This panel closes the left side of a disinfection robot's cabinet, 165 mm from the centreline; 300 a year, knocked in vans and wiped with peroxide. Positions are mm behind the drive axle, then above the floor: it meets the front skin at -68, rear covers at 410, but at 372 under a handle from 298 to 1,145 high, a deck rising at 7.5° from 1,183 at the front, and a shoulder 332 high that falls at 36° from 284. It needs air openings for 50 mm fans at 19 and 314, heights 818 and 921, and for an intake from -32 to 126, 1,014 to 1,143 high, with outlets further back; it passes 12 mm handle spacers at 362, heights 376, 727 and 1,078, and holds an upright light bar, 251.9 x 7.9, at (169, 752), its face 177 from the centreline. Six studs bonded to its inner face hook it into the cabinet's trays, and the handle's screws lock it.

A panel about a metre high at 300 a year suits vacuum forming: 3 mm ABS over a one-sided tool, then one routing programme for outline and openings.

The light bar's face stands 12 mm outside the panel, so I form a swell of 176 x 520 mm round it, with 45° sides. It also stiffens the middle of a large flat sheet. At the foot the skin flares by 7 mm through a 12 mm radius and follows the shoulder's line.

Each fan has a grille 46.5 mm across, cut as rings of arcs 2.5 mm wide, which pass air but no finger. Eight groups of slots, 3 mm high, serve the intake in front and the outlets behind. Short and long slots alternate for looks; webs in line would be stiffer. The second pair of groups from the front straddles the intake's rear wall at 126: six long slots, from 112 to 154, would cross its 10 mm foam seal, and air from the cabinet could slip past it into the intake. So I part each of the six by an 11 mm web from 121 to 132, which covers the seal's 121 to 131.

The spacer holes are 12.2 mm. The light bar's slot is 252 x 8, which leaves the bar 0.1 mm of play. A shallow scored line and a 4 mm hole mark the swell.

CAD program (CadQuery, mm):

```python
"""Left skin. x runs to the rear from 16 mm ahead of the drive axle, y to the robot's right from its centreline, z up from the floor."""

import math
import cadquery as cq

WALL = 3
OVERRUN = 20  # of a formed shape past its trim line
GAP = 0.5  # between neighbouring covers
SHOULDER_Z, SHOULDER_KNEE, SHOULDER_BLEND, FALL = 332, 300, 130, 36
COVE, COVE_R = 7, 12  # foot of the cabinet
CAB_FRONT = -133
CAB_HALF = 165
FRONT_SEAM, REAR_SEAM, CROWN_SEAM = -52, 388, 426  # the cabinet is closed by separate formed skins
CAB_TOP, SLOPE = 1172, 7.5  # top edge at the nose, and its rise to the rear
SWELL_X, SWELL_Z, SWELL_W, SWELL_H, SWELL_R, SWELL_OUT = 185, 732, 176, 520, 68, 12
STRIPE_W, STRIPE_H, STRIPE_Z = 8, 252, 752
SCORE_W, SCORE_DEEP = 1, 0.6
SCORE = [(-72, 553), (-55, 553), (-43, 539), (43, 539), (55, 553), (72, 553)]  # line across the swell
SWELL_HOLE_D, SWELL_HOLE_Z = 4, 476  # in the swell's lower bevel
VENT_X, VENT_PITCH, VENT_Z, VENT_ROW = -8, 103, (1134, 1063), 10
VENT_SHORT, VENT_LONG, VENT_WEB, VENT_H = 22, 42, 11, 3
GRILLE_X, GRILLE_Z = (35, 330), (818, 921)
GRILLE_RINGS = [(22, 8), (16.5, 8), (11, 4), (5.5, 4)]  # radius, slots
GRILLE_SLOT, GRILLE_SPOKE = 2.5, 2.5
HANDLE_X = 378
HANDLE_Z = 1153
HANDLE_FOOT_Z = 270
HANDLE_SCREWS = (376, 727, 1078)
SPACER_D = 12

FORM_X = (FRONT_SEAM - 30, CROWN_SEAM + 30)
FORM_BOTTOM = 190
FORM_BACK = -CAB_HALF + OVERRUN


def tan(angle):
    return math.tan(math.radians(angle))


def side(y, x=0, z=0):
    """The upright plane along the robot at y, with x and z as its axes; it faces left."""
    return cq.Workplane("XZ", origin=(x, y, z))


def top_z(x):
    """The cabinet's top edge."""
    return CAB_TOP + (x - CAB_FRONT) * tan(SLOPE)


def shoulder(by, length):
    """The shoulder, grown by the given amount: level as far as the knee, then falling to the rear."""
    front, rear = FORM_X
    knee, top = SHOULDER_KNEE + by * tan(FALL / 2), SHOULDER_Z + by
    return (
        side(FORM_BACK)
        .polyline([(front, FORM_BOTTOM), (rear, FORM_BOTTOM), (rear, top - (rear - knee) * tan(FALL)), (knee, top), (front, top)])
        .close()
        .extrude(length)
        .edges(cq.selectors.NearestToPointSelector((knee, FORM_BACK - length / 2, top)))
        .fillet(SHOULDER_BLEND + by)
    )


def side_outline():
    """A side skin's outline as a block; its rear edge lies under the handle."""
    length = 50
    middle = FORM_BACK - length / 2
    foot = HANDLE_FOOT_Z + (CROWN_SEAM - REAR_SEAM) * tan(FALL)
    return (
        side(FORM_BACK)
        .polyline([
            (FRONT_SEAM + GAP, 200), (CROWN_SEAM, 200), (CROWN_SEAM, HANDLE_FOOT_Z), (REAR_SEAM, foot),
            (REAR_SEAM, HANDLE_Z - 8), (CROWN_SEAM, HANDLE_Z - 8),
            (CROWN_SEAM, top_z(CROWN_SEAM)), (FRONT_SEAM + GAP, top_z(FRONT_SEAM)),
        ])
        .close()
        .extrude(length)
        .edges(cq.selectors.NearestToPointSelector((REAR_SEAM, middle, foot)))
        .fillet(8)
        .edges(cq.selectors.NearestToPointSelector((REAR_SEAM, middle, HANDLE_Z - 8)))
        .fillet(3.5)
        .cut(shoulder(0, length))
    )


def side_form(w):
    y, slant = -CAB_HALF + w, w * math.sqrt(2)
    wall = cq.Workplane("XY", origin=(FORM_X[0], y, FORM_BOTTOM)).box(
        FORM_X[1] - FORM_X[0], FORM_BACK - y, top_z(CROWN_SEAM) + 30 - FORM_BOTTOM, centered=False
    )
    cove = (
        shoulder(COVE + 4 - slant, OVERRUN + COVE + 3 - w)
        .faces("<Y").edges(">Z")
        .chamfer(COVE + 7 - w)
    )
    grow = 4 - slant
    swell = (
        side(FORM_BACK, SWELL_X, SWELL_Z)
        .rect(SWELL_W + 2 * grow, SWELL_H + 2 * grow)
        .extrude(OVERRUN + SWELL_OUT - w)
        .edges("|Y").fillet(SWELL_R + grow)
        .faces("<Y").edges().chamfer(SWELL_OUT + 4 - w)
    )
    return (
        wall.union(cove)
        .edges()
        .filter(lambda e: abs(e.Center().y - y) < 0.01 and e.BoundingBox().zmax < SHOULDER_Z + 20)
        .fillet(COVE_R + w)
        .union(swell)
    )


def vent_slots(parted=False):
    """One group: rows of a short and a long slot, turn about; each as (x0, x1, z). A parted group has a web through all its rows, over the intake's foam seal."""
    rows = [(VENT_SHORT, VENT_LONG)[::1 - 2 * (k % 2)] for k in range(5)]
    slots = [slot for k, (a, b) in enumerate(rows) for slot in ((0, a, -k * VENT_ROW), (a + VENT_WEB, a + VENT_WEB + b, -k * VENT_ROW))]
    web0, web1 = VENT_LONG, VENT_LONG + VENT_WEB
    return [piece for x0, x1, z in slots for piece in ([(x0, web0, z), (web1, x1, z)] if parted and x0 < web0 < web1 < x1 else [(x0, x1, z)])]


def grille_arcs():
    """One grille: each slot as (radius, start angle, sweep)."""
    spokes = [(r, count, math.degrees((GRILLE_SPOKE + GRILLE_SLOT) / r)) for r, count in GRILLE_RINGS]
    return [(r, k * 360 / count + spoke / 2, 360 / count - spoke) for r, count, spoke in spokes for k in range(count)]


VENTS = [(VENT_X + k * VENT_PITCH, z) for z in VENT_Z for k in range(4)]
PARTED_X = VENT_X + VENT_PITCH  # the groups that straddle the intake's rear wall
GRILLES = [(x, z) for x in GRILLE_X for z in GRILLE_Z]


def polar(r, angle, along=0):
    """The point at a radius and angle, moved along the tangent."""
    c, s = math.cos(math.radians(angle)), math.sin(math.radians(angle))
    return (r * c - along * s, r * s + along * c)


def make_grille():
    """The cutter for one grille, centred on x = z = 0."""
    half = GRILLE_SLOT / 2
    grille = side(-CAB_HALF + WALL)
    for r, start, sweep_by in grille_arcs():
        middle, end = start + sweep_by / 2, start + sweep_by
        grille = (
            grille.moveTo(*polar(r + half, start))
            .threePointArc(polar(r + half, middle), polar(r + half, end))
            .threePointArc(polar(r, end, half), polar(r - half, end))
            .threePointArc(polar(r - half, middle), polar(r - half, start))
            .threePointArc(polar(r, start, -half), polar(r + half, start))
            .close()
        )
    return grille.extrude(20)


def make_score():
    """The cutter for the line across the swell."""
    score = cq.Sketch()
    for a, b in zip(SCORE, SCORE[1:]):
        dx, dz = b[0] - a[0], b[1] - a[1]
        score = (
            score.push([(SWELL_X + (a[0] + b[0]) / 2, (a[1] + b[1]) / 2)])
            .slot(math.hypot(dx, dz), SCORE_W, angle=math.degrees(math.atan2(dz, dx)))
            .reset()
        )
    return side(-CAB_HALF - SWELL_OUT).placeSketch(score.clean()).extrude(-SCORE_DEEP)


def make_left_skin():
    skin = side_form(0).cut(side_form(WALL)).intersect(side_outline())

    openings = side(-CAB_HALF + WALL)
    for x, z in VENTS:
        for x0, x1, row in vent_slots(x == PARTED_X):
            openings = openings.pushPoints([(x + (x0 + x1) / 2, z + row)]).slot2D(x1 - x0, VENT_H)
    openings = (
        openings.pushPoints([(SWELL_X, STRIPE_Z)]).slot2D(STRIPE_H, STRIPE_W, 90)
        .pushPoints([(HANDLE_X, z) for z in HANDLE_SCREWS]).circle((SPACER_D + 0.2) / 2)
        .pushPoints([(SWELL_X, SWELL_HOLE_Z)]).circle(SWELL_HOLE_D / 2)
        .extrude(20)
    )
    skin = skin.cut(openings)

    grille = make_grille()
    for x, z in GRILLES:
        skin = skin.cut(grille.translate((x, 0, z)))

    return skin.cut(make_score())


result = make_left_skin()
```
